- Middle housing of a fanless servomotor: holds the stator, carries its heat outside and supports the terminal box.
- Datum: the front face. End castings, 73 mm square, close both ends, 132 mm apart, with 66.46 mm spigots 5 mm long, each with an O-ring of 1.5 mm cord that seals in the body's bore. Four M4 tie screws on a 75 mm circle, on the diagonals, run the full length.
- Stator stack: 65.98 to 66.065 mm across, from 28 to 88 mm, inserted from the front. Its winding reaches 14 mm further at each end. It must not slip at 7.6 N m with body and stack 100 K above room temperature.
- A brake of 60 mm diameter fills the rear, from 105 mm.
- Terminal box, 86 x 69 mm, with a gasket in its underside, on top, centred at 88 mm: M4 screws 30 mm ahead of and behind centre and 21 mm to each side; an M4 earth screw 19 mm behind and 21 mm to one side. It needs bare metal contact and a way for leads behind the winding.
- Dust and water jets outside. 2,000 a year.

The outline is the same from end to end, a 73 mm square with turned corners and four 4.5 mm tie holes, so it is sawn from a 6063-T6 extrusion, which also conducts heat well.

The stator is held by shrinking alone. Aluminium outgrows steel by 11e-6 x 66 x 100 = 0.07 mm at 100 K, so the seat is bored to 65.88 to 65.90 mm: at least 0.08 mm of interference. That is little to spare at the loose end.

Ahead of the seat the bore is 66.5 mm, so the stack meets resistance only at its place. Behind it the bore drops to 63 mm. That shoulder stops the stack and still clears the brake. Both ends are bored 66.5 mm for the spigots, leaving 3.3 mm of wall at the flats, or 3 mm under the milled top.

On top, 0.3 mm is milled off from 45 mm to the rear, for a flat seat. A 22 x 16 mm opening at 114 mm lets the leads rise; its outer edge is chamfered to spare their insulation. The inner edge, at the bore, is broken by 0.5 mm too: left sharp, it could cut the leads as they are pulled through.

The part in CadQuery (millimetres):

```python
"""Motor body; z = 0 is its front face, z points to the rear and y up.

BODY_X and BOX_X are measured from the gearmotor's mounting face.
"""

import math
import cadquery as cq

SHRINK_FIT = 0.1  # interference of the stator, which stays tight when the aluminium is hot
LEAD_IN = 0.5  # usual chamfer
DRILL_POINT = 140
PITCH = {2.5: 0.45, 3: 0.5, 4: 0.7, 6: 1, 8: 1.25, 12: 1.75}
CLEARANCE = {3: 3.4, 4: 4.5, 6: 6.6, 8: 9}
MAIN_L = 102
SPIGOT_L = 6
FIRST_X = MAIN_L
FIRST_L = 64.5
MOTOR_X = FIRST_X + FIRST_L
NECK_L = 17.5
BODY, BODY_CORNER_D = 73, 92.5
TIE_PCD = 75
TIE_SCREW = 4
BODY_SPIGOT_D = 66.5
BODY_X, BODY_L = MOTOR_X + NECK_L, 132
BODY_BORE, STACK_Z, STACK_L = 63, 28, 60
STATOR_D = 66
BODY_FRONT_BORE = [
    (BODY_SPIGOT_D + 2 * LEAD_IN, 0),
    (BODY_SPIGOT_D, LEAD_IN),
    (BODY_SPIGOT_D, STACK_Z - 1),
    (STATOR_D - SHRINK_FIT, STACK_Z),
    (STATOR_D - SHRINK_FIT, STACK_Z + STACK_L),
    (BODY_BORE, STACK_Z + STACK_L),
]
BODY_REAR_BORE = [
    (BODY_BORE, BODY_L - SPIGOT_L),
    (BODY_SPIGOT_D, BODY_L - SPIGOT_L),
    (BODY_SPIGOT_D, BODY_L - LEAD_IN),
    (BODY_SPIGOT_D + 2 * LEAD_IN, BODY_L),
]
BOX_X = 272
BOX = (86, 69)
BOX_SCREW = 4
BOX_SCREW_GRID = (60, 42)
BOX_SCREW_DEPTH = 7.4
BOX_SEAT = 0.3
OPENING, OPENING_X, OPENING_R = (22, 16), 26, 4  # the leads rise here
EARTH_AT = (19, -21)


def tan(degrees):
    return math.tan(math.radians(degrees))


def grid(size):
    return [(sx * size[0] / 2, sy * size[1] / 2) for sx, sy in ((1, 1), (-1, 1), (-1, -1), (1, -1))]


def revolved(outline):
    """A closed outline of diameters and heights, revolved about z."""
    return (
        cq.Workplane("XZ")
        .polyline([(d / 2, z) for d, z in outline])
        .close()
        .revolve(360, (0, 0), (0, 1))
    )


def tapped_hole(size, depth):
    """A blind tapped hole that goes down from z = 0, with its core hole and the drill's point."""
    core, floor = drill_size(size), drill_depth(size, depth)
    return revolved([(0, 0), (size, 0), (size, -depth), (core, -depth), (core, -floor), (0, -floor - core / 2 / tan(DRILL_POINT / 2))])


def drill_size(size):
    return {2.5: 2.05, 8: 6.8, 12: 10.2}.get(size, round(size - PITCH[size], 1))


def drill_depth(size, depth):
    return depth + 1.6 * PITCH[size]


BODY_TOP = cq.Plane(origin=(0, BODY / 2 - BOX_SEAT, BOX_X - BODY_X), xDir=(0, 0, 1), normal=(0, 1, 0))  # the terminal box stands here

# a square with turned corners
body = (
    cq.Workplane("XY")
    .rect(BODY, BODY)
    .extrude(BODY_L)
    .intersect(cq.Workplane("XY").circle(BODY_CORNER_D / 2).extrude(BODY_L))
)
ties = (
    cq.Workplane("XY")
    .polarArray(TIE_PCD / 2, 45, 360, 4)
    .circle(CLEARANCE[TIE_SCREW] / 2)
    .extrude(BODY_L)
)
body = body.cut(ties).cut(revolved([(0, 0), *BODY_FRONT_BORE, *BODY_REAR_BORE, (0, BODY_L)]))

# the box's seat
seat = (
    cq.Workplane(BODY_TOP)
    .center(-BOX[0] / 2, 0)
    .box(BODY_L, BODY, 1, centered=(False, True, False))
)
body = body.cut(seat)

opening = (
    cq.Workplane(BODY_TOP)
    .center(OPENING_X, 0)
    .rect(*OPENING)
    .extrude(-10)
    .edges("|Y")
    .fillet(OPENING_R)
)
opening_z = BOX_X - BODY_X + OPENING_X
body = (
    body.cut(opening)
    .edges(
        cq.selectors.BoxSelector(
            (-OPENING[1] / 2 - 0.5, BODY_BORE / 2 - 2, opening_z - OPENING[0] / 2 - 0.5),
            (OPENING[1] / 2 + 0.5, BODY / 2, opening_z + OPENING[0] / 2 + 0.5),
        )
    )
    .edges("not |Y")
    .chamfer(LEAD_IN)  # broken outside and at the bore, to spare the leads
)

screw_hole = tapped_hole(BOX_SCREW, BOX_SCREW_DEPTH).val()
screw_holes = (
    cq.Workplane(BODY_TOP)
    .pushPoints([*grid(BOX_SCREW_GRID), EARTH_AT])
    .eachpoint(lambda loc: screw_hole.moved(loc), useLocalCoordinates=True)
)
body = body.cut(screw_holes)

result = body
```
